A rover's wheel hangs from this lower half of its steering housing. Datum: steering axis, underside z = 0, y toward the rover's end.

- Crossed roller bearing, 120 outside, z 8 to 24, split outer ring. A retainer 144 across clamps it from below with twelve M5 screws on a 130 circle; four go on into the upper half.
- Spindle flange 90 across, up to z 28.5; above it a turning cup 81 across.
- Fixed reducer ring 110 across, z 53 to 67, twelve M5 on a 100 circle. It also centres the upper half, which seats at z 57.
- Rocker skins, 3 thick, inner faces 150 apart, end at y -92. Each side: M6 screws in 8 mm dowel sleeves at y -101 and -116, z 9; plain M6 at y -101, z 49.
- Braking resistor, 400 W, on the back at y -125: M4 at x ±44, z 28.
- Tilting moment 970 N m.
- Eight a year.

All bores must share one axis and the resistor needs a heat sink, so this is one block of 6061, milled from five sides.

From below come a recess for the retainer, 8.3 mm deep, and then the bearing's seat, 15.7 mm deep. The 16 mm ring stands 0.3 mm proud, so the retainer always presses its split halves together.

Above the bearing the bore is 110 mm up to z 30, for the spindle's flange, and then narrows to 83 mm round the cup. That leaves metal for the reducer ring's threads. The ring sits only 4 mm deep here; its other 10 mm centre the upper half.

The moment leaves through the skins as a couple, 970 / 0.153 = 6.3 kN a side. Screws in clearance holes would slip, so reamed seats 5.5 mm deep take the dowel sleeves. Ahead of the skins' ends the sides swell by 3 mm to lie flush with them. The round nose leaves a rim of less than 3 mm round the retainer.

CAD program (CadQuery, mm):

```python
"""Lower steering housing."""

import math
import cadquery as cq

SKIN = 3.04
LEAD_IN = 0.5
CLAMP_GAP = 0.3  # the clamped bearing ring stands so far proud of its seat
PITCH = {3: 0.5, 4: 0.7, 5: 0.8, 6: 1, 8: 1.25, 10: 1.5, 12: 1.75, 16: 2}
CLEAR = {3: 3.4, 4: 4.5, 5: 5.5, 6: 6.6, 8: 9, 10: 11}
HOUSING_R, HOUSING_H, HOUSING_SPLIT, HOUSING_BACK = 75, 113, 57, -125
FACET_R, FACET_Z, FACET_LEAN = 130, 6, 16
FLARE_Y, FLARE_R, SKIN_SEAT_Y = (-80, -88), 12, -91.8  # the sides swell to lie flush with the rocker's skins
SLEEVE_SCREWS, MIDDLE_SCREWS = [(-101, 9), (-116, 9), (-101, 104), (-116, 104)], [(-101, 49), (-101, 65)]
SLEEVE_D = 8
SLEEVE_SEAT = 5.5
KINGPIN_D = 120
KINGPIN_W = 16
KINGPIN_Z = 8
KINGPIN_TOP = KINGPIN_Z + KINGPIN_W
SPINDLE_ROOM_Z = 30
RETAINER_D = 144
RETAINER_PCD = 130
SPLINE_D = 110
SPLINE_Z = 53
SPLINE_PCD = 100
FLEX_ROOM = 83
SPLINE_SEAT = SPLINE_D + 0.02
RESISTOR_Z = 28
RESISTOR_EARS = 44
ROCKER_IN = 75
ROCKER_OUT = ROCKER_IN + SKIN
SIDES = (1, -1)


def polar(r, angle):
    return r * math.cos(math.radians(angle)), r * math.sin(math.radians(angle))


def ring(pcd, angles):
    """Points on a bolt circle, at the angles given."""
    return [polar(pcd / 2, a) for a in angles]


def stepped(places, d, depth, core, beyond):
    wide = places.circle(d / 2).extrude(-depth)
    return wide.union(places.circle(core / 2).extrude(-depth - beyond))


def tap_drill(d):
    return round(d - PITCH[d] + 0.01, 1)


def tapped(places, d, depth, run_out=2):
    """A blind thread, with the tap drill running on so many pitches beyond it."""
    return stepped(places, d, depth, tap_drill(d), run_out * PITCH[d])


def reamed(places, d, depth):
    return stepped(places, d, depth, d - 0.2, 0.6)


def sleeved(places, d, depth):
    """The reamed seat of a dowel sleeve, and a blind thread that runs on to the depth given."""
    return reamed(places, SLEEVE_D, SLEEVE_SEAT).union(tapped(places, d, depth))


def both_sides(half):
    """A whole outline from the corners of its +x half."""
    return half + [(-x, y) for x, y in reversed(half)]


LONG_SCREWS, SHORT_SCREWS = (45, 135, 225, 315), (15, 75, 105, 165, 195, 255, 285, 345)  # through the retainer; the long ones also draw the upper housing down
RESISTOR_HOLES = [(s * RESISTOR_EARS, 0) for s in SIDES]


def facet_radius(z):
    return FACET_R - FACET_LEAN * (z - FACET_Z) / (HOUSING_H - FACET_Z)


def housing_screws(points):
    """Places on the +x side of the housing, below the split."""
    return cq.Workplane("YZ", origin=(HOUSING_R, 0, 0)).pushPoints([(y, z) for y, z in points if z < HOUSING_SPLIT])


def housing_block():
    """The lower slice of the housing: round nose with a sloping facet, and the seats of the rocker's skins."""
    outline = both_sides([
        (HOUSING_R, 0),
        (HOUSING_R, FLARE_Y[0]),
        (ROCKER_OUT, FLARE_Y[1]),
        (ROCKER_OUT, SKIN_SEAT_Y),
        (HOUSING_R, SKIN_SEAT_Y),
        (HOUSING_R, HOUSING_BACK),
    ])
    block = (
        cq.Workplane("XY")
        .polyline(outline)
        .threePointArc((0, HOUSING_R), (HOUSING_R, 0))
        .close()
        .extrude(HOUSING_SPLIT)
        .edges("|Z")
        .edges(cq.selectors.BoxSelector((-ROCKER_OUT, FLARE_Y[0] - 1, 0), (ROCKER_OUT, FLARE_Y[0] + 1, HOUSING_SPLIT)))
        .fillet(FLARE_R)
    )
    cone = cq.Solid.makeCone(
        facet_radius(-1), facet_radius(HOUSING_SPLIT + 1), HOUSING_SPLIT + 2, pnt=cq.Vector(0, HOUSING_R - FACET_R, -1)
    )
    block = block.intersect(cq.Workplane(obj=cone))
    for screws in (tapped(housing_screws(MIDDLE_SCREWS), 6, 10.5), sleeved(housing_screws(SLEEVE_SCREWS), 6, 18.5)):
        block = block.cut(screws).cut(screws.mirror("YZ"))
    return block


recess = KINGPIN_Z + CLAMP_GAP  # the bearing stands proud, so that the retainer presses its split ring shut
retainer_r = (RETAINER_D + 0.2) / 2
kingpin_r = KINGPIN_D / 2
spline_r = SPLINE_SEAT / 2

# the stepped bore, from the retainer up to the spline's seat
bore = (
    cq.Workplane("XZ")
    .polyline([
        (0, 0),
        (retainer_r + LEAD_IN, 0),
        (retainer_r, LEAD_IN),
        (retainer_r, recess),
        (kingpin_r + LEAD_IN, recess),
        (kingpin_r, recess + LEAD_IN),
        (kingpin_r, KINGPIN_TOP),
        (kingpin_r - 5, KINGPIN_TOP),
        (kingpin_r - 5, SPINDLE_ROOM_Z),
        (FLEX_ROOM / 2, SPINDLE_ROOM_Z),
        (FLEX_ROOM / 2, SPLINE_Z),
        (spline_r, SPLINE_Z),
        (spline_r, HOUSING_SPLIT - LEAD_IN),
        (spline_r + LEAD_IN, HOUSING_SPLIT),
        (0, HOUSING_SPLIT),
    ])
    .close()
    .revolve(360, (0, 0, 0), (0, 1, 0))
)

retainer_face = cq.Plane(origin=(0, 0, recess), xDir=(1, 0, 0), normal=(0, 0, -1))
short_screws = cq.Workplane(retainer_face).pushPoints(ring(RETAINER_PCD, SHORT_SCREWS))
long_screws = cq.Workplane("XY").pushPoints(ring(RETAINER_PCD, LONG_SCREWS))
spline_screws = cq.Workplane("XY", origin=(0, 0, SPLINE_Z)).polarArray(SPLINE_PCD / 2, 15, 360, 12)
resistor_screws = cq.Workplane("XZ", origin=(0, HOUSING_BACK, RESISTOR_Z)).pushPoints(RESISTOR_HOLES)

result = (
    housing_block()
    .cut(bore)
    .cut(tapped(short_screws, 5, 14.5))
    .cut(long_screws.circle(CLEAR[5] / 2).extrude(HOUSING_SPLIT))
    .cut(tapped(spline_screws, 5, 12.5))
    .cut(tapped(resistor_screws, 4, 10.5))
)
```
